The blades of a drone's propeller fold by hand. Each turns on a pivot between the hub and a strap above it, and an M6 bolt pulls strap and hub together.

1. The bolt must clamp hard without pinching the blade.
2. The hub has a recess 10 mm in diameter and 3 mm deep round the bolt.
3. From the hub's face upward lie a 2 mm washer, the blade's 10 mm eye with a 10.06 mm bore, another 2 mm washer, and a spring washer that works at 1.3 mm. Then comes the strap.
4. The spinning blade pulls sideways with 4.3 kN, at the middle of its eye.
5. Rain and wash water; no lubrication.
6. 960 a year.

The bolt needs a solid path from strap to hub that bypasses the blade. A sleeve gives it. Its length is the recess plus the stack: 3 + 2 + 10 + 2 + 1.3 = 18.3 mm. The blade then feels only the spring washer.

The sleeve is also the journal. Outside it is 9.95 mm, which turns freely in the 10.06 mm eye and seats in the 10 mm recess. The bore is 6.1 mm for the bolt.

The pull acts 7 mm above the hub and 8.3 mm below the strap, so the bending is 4,300 × 7 × 8.3 / 15.3 = 16.3 N m. On the sleeve's 83 mm³ that is 197 MPa. A bare 6 mm bolt, with 21 mm³, would see about 770 MPa and bend.

Stainless 420 bar carries this, even unhardened, but soft 420 rusts in rain and wash water, and a rusty journal would bind the blade. It resists them once it is hardened and tempered low. The sleeve is plain turned work: drilled, turned and parted off from soft bar, then hardened in vacuum, tempered at about 200 °C and passivated.

The part in build123d (millimetres):

```python
"""Pivot sleeve."""

from build123d import *

ON_BASE = (Align.CENTER, Align.CENTER, Align.MIN)
ADD, CUT = Mode.ADD, Mode.SUBTRACT
UP = (0, 0, 1)
BELL_TOP = 71
HUB_H = 13
WASHER_T = 2
BLADE_ROOT_T = 10
PIVOT_D = 10
PIVOT_SEAT = 3
WAVE_GAP = 1.3
BLADE_Z = BELL_TOP + HUB_H + WASHER_T + BLADE_ROOT_T / 2
WASHER_ZS = (BELL_TOP + HUB_H, BLADE_Z + BLADE_ROOT_T / 2)
STRAP_Z = WASHER_ZS[1] + WASHER_T + WAVE_GAP


def rod(at, along, d, length, mode=ADD):
    with Locations(Plane(at, z_dir=along)):
        Cylinder(d / 2, length, align=ON_BASE, mode=mode)


def ring(outside, bore, length):
    with BuildPart() as part:
        rod((0, 0, 0), UP, outside, length)
        rod((0, 0, 0), UP, bore, length, CUT)
    return part.part


PIVOT_SLEEVE = (PIVOT_D - 0.05, 6.1, STRAP_Z - WASHER_ZS[0] + PIVOT_SEAT)

result = ring(*PIVOT_SLEEVE)
```
